This housing carries a shaft through a vacuum chamber's door. On the inside the shaft holds a 130 kg stage, whose weight acts up to 430 mm behind the door's outer face; outside sits its drive.

From the door's outer face, outward:
- The door has a 94 mm hole, a recess 132.1 mm wide and 4 mm deep, and eight M8 threads on a 176 mm circle.
- A bought seal cartridge, 124.95 mm outside and 34 mm long, starts at the recess's floor. It slips into its seat and is sealed there by its own O-rings.
- The shaft's shoulder for the inner bearing is at 30 mm. Both bearings are 80 x 125 x 22 mm.
- The drive wheel's rim starts at 142 mm. From 109 mm on, sensor brackets leave a space 160 mm across.

The joint to the door must hold high vacuum. The shaft turns slowly through 90°. Ten a year.

The stage hangs far inside, so the bearings should stand as far apart as the drive allows. I put them at 30 and 112 mm, which gives 82 mm between centres and ends the housing at 134 mm, 8 mm short of the wheel's rim. With 1.28 kN acting 471 mm from the inner bearing, the outer one takes 7.3 kN and the inner one 8.6 kN.

It is turned from 304 hollow bar. Seal and inner bearing share one 125 mm seat, cut in one chucking with pilot and flange face. The outer seat is bored from the other end, so it has to be trued to the first. Between them, a 114 mm bore leaves a shoulder for each outer ring. The pilot is 3.5 mm long, 0.5 mm less than the door's recess is deep; at 4 mm it could touch bottom before the flange seats. The 34 mm cartridge just fills the room from the recess's floor to the inner bearing, so in a 4 mm recess it can still hold the flange off the door, however short the pilot is. The shaft fixes the bearing's place, so I ask the door's designer to cut the recess 4.5 mm deep. That gives the cartridge 0.5 mm of play and the pilot 1 mm.

The body is 150 mm across, which leaves a 12.5 mm wall and 5 mm to the brackets. The flange is 200 mm across and 16 mm thick. Its face has a 3 mm deep groove for a 4 mm O-ring, squeezed 25 %, inside the bolt circle.

The model, in OpenSCAD:

```openscad
// Tilt housing.

$fn = 360;

CLEAR_8 = 9;
BEARING_6016 = [80, 125, 22];  // bore, outside, width
TIGHT = 0.02;  // interference of the bearings' outer rings
LEAD_IN = 1;  // chamfer where bearings and seal are pushed in, and on the outer edges of flange and barrel
PILOT_L = 3.5;  // ends short of the floor of the door's recess, so that the flange seats
TILT_PCD = 176;
TILT_BEARING_ZS = [30, 112];
TILT_HOUSING_L = 134;
TILT_GROOVE = [151.4, 141, 3];  // outside, bore, depth
FILLET = 3;  // between the flange and the barrel
eps = 0.01;

a = TILT_BEARING_ZS[0] + BEARING_6016[2];
b = TILT_BEARING_ZS[1];
seat = (BEARING_6016[1] - TIGHT) / 2;

module ring(outside, bore, a, b) {
    rotate_extrude()
        translate([bore / 2, a])
            square([(outside - bore) / 2, b - a]);
}

module drill(d, a, b) {
    translate([0, 0, a - eps])
        cylinder(d = d, h = b - a + 2 * eps);
}

// A half section of (radius, z) revolved about z.
module body() {
    rotate_extrude()
        polygon(concat(
            [
                [seat + LEAD_IN, -PILOT_L],
                [66, -PILOT_L],
                [66, 0],
                [100, 0],
                [100, 16 - LEAD_IN],
                [100 - LEAD_IN, 16]
            ],
            [for (k = [0 : 16])
                let (angle = 270 - 90 * k / 16)
                [75 + FILLET + FILLET * cos(angle), 16 + FILLET + FILLET * sin(angle)]],
            [
                [75, TILT_HOUSING_L - LEAD_IN],
                [75 - LEAD_IN, TILT_HOUSING_L],
                [seat + LEAD_IN, TILT_HOUSING_L],
                [seat, TILT_HOUSING_L - LEAD_IN],
                [seat, b],
                [57, b],
                [57, a],
                [seat, a],
                [seat, -PILOT_L + LEAD_IN]
            ]
        ));
}

difference() {
    body();
    ring(TILT_GROOVE[0], TILT_GROOVE[1], -eps, TILT_GROOVE[2]);
    for (k = [0 : 7])
        rotate([0, 0, 22.5 + 360 * k / 8])
            translate([TILT_PCD / 2, 0, 0])
                drill(CLEAR_8, 0, 16);
}
```
